Design a holder for one inductive switch, M12 x 1 and 60 mm long, which looks straight up at a flag on a turning shaft.

The holder goes on the upright edge of a plate, 20 mm thick, with two M6 threads 32 mm apart at mid-thickness. Measured from there, the switch's axis lies midway between the threads and 24 mm out from the edge; its sensing face must stand 47.5 mm up. The gap to the flag is 1.5 mm, set with the switch's own two nuts, 18 mm across flats and 6 mm thick. A round cover overhead begins 34 mm above the threads and reaches 2.5 mm past the edge. There is no load but the switch and its lead. Needed: ten a year.

One bend does it: a back against the plate's edge and a foot that carries the switch. The material is 3 mm DC01, laser-cut, bent and powder-coated, which is stiff enough to hold a 1.5 mm gap.

The bracket hangs with its foot uppermost, the foot's outer face 24.5 mm above the threads. The upper nut then ends at 30.5 mm, under the cover. The switch's thread runs through the foot, so the nuts set the gap.

The foot is 40 mm long, with a 12.5 mm hole 24 mm from the back. There the nuts sit flat, clear of the 3 mm bend. The back is 34 mm high and 50 wide, which leaves 9 mm or more from the two 6.6 mm holes' middles to the edges.

CAD program (FreeCAD, mm):

```python
"""Dwell bracket, drawn upside down: the foot's outer face is on z = 0, the plate's edge on y = 0, and the threads are at z = 24.5."""

import FreeCAD as App
import Part
from FreeCAD import Vector

CLEAR = {3: 3.4, 4: 4.5, 5: 5.5, 6: 6.6, 8: 9, 10: 11, 12: 13.5}
SHEET, BEND_R = 3, 3


def grid(xs, ys):
    return [(x, y) for y in ys for x in xs]


def pair(half):
    return (-half, half)


TOP_W = 320
FLAG_END = (181, 186.5)
FLAG_T = 6
SWITCH_BRACKET_SCREWS = pair(16)
SWITCH_SCREW_Z = 24.5
DWELL_BRACKET = (50, 34, 40)
DWELL_HOLES = [FLAG_END[0] + FLAG_T / 2 - TOP_W / 2]


def hole(d, depth, origin, direction):
    return Part.makeCylinder(d / 2, depth, origin, direction)


def folded(line):
    """The section of a sheet that is bent square along a line through its middle."""
    start, corner, end = line
    u = (start - corner).normalize()
    v = (end - corner).normalize()
    middle = (u + v).normalize()
    bend = BEND_R + SHEET / 2
    center = corner + (u + v) * bend

    def side(offset):
        r = bend - offset
        return [start + v * offset, center - v * r, center - middle * r, center - u * r, end + u * offset]

    a = side(SHEET / 2)
    b = side(-SHEET / 2)
    edges = [
        Part.LineSegment(a[0], a[1]).toShape(),
        Part.Arc(a[1], a[2], a[3]).toShape(),
        Part.LineSegment(a[3], a[4]).toShape(),
        Part.LineSegment(a[4], b[4]).toShape(),
        Part.LineSegment(b[4], b[3]).toShape(),
        Part.Arc(b[3], b[2], b[1]).toShape(),
        Part.LineSegment(b[1], b[0]).toShape(),
        Part.LineSegment(b[0], a[0]).toShape(),
    ]
    return Part.Face(Part.Wire(edges))


def angle_line(size):
    width, height, foot = size
    x = -width / 2
    return [Vector(x, -foot, SHEET / 2), Vector(x, -SHEET / 2, SHEET / 2), Vector(x, -SHEET / 2, height)]


size = DWELL_BRACKET
foot_holes = [(0, -y) for y in DWELL_HOLES]
foot_d = 12.5
back_holes = grid(SWITCH_BRACKET_SCREWS, [SWITCH_SCREW_Z])
back_d = CLEAR[6]

part = folded(angle_line(size)).extrude(Vector(size[0], 0, 0))
holes = [hole(foot_d, SHEET, Vector(x, y, SHEET), Vector(0, 0, -1)) for x, y in foot_holes]
holes += [hole(back_d, SHEET, Vector(x, -SHEET, z), Vector(0, 1, 0)) for x, z in back_holes]

result = part.cut(holes)
Part.show(result)
```
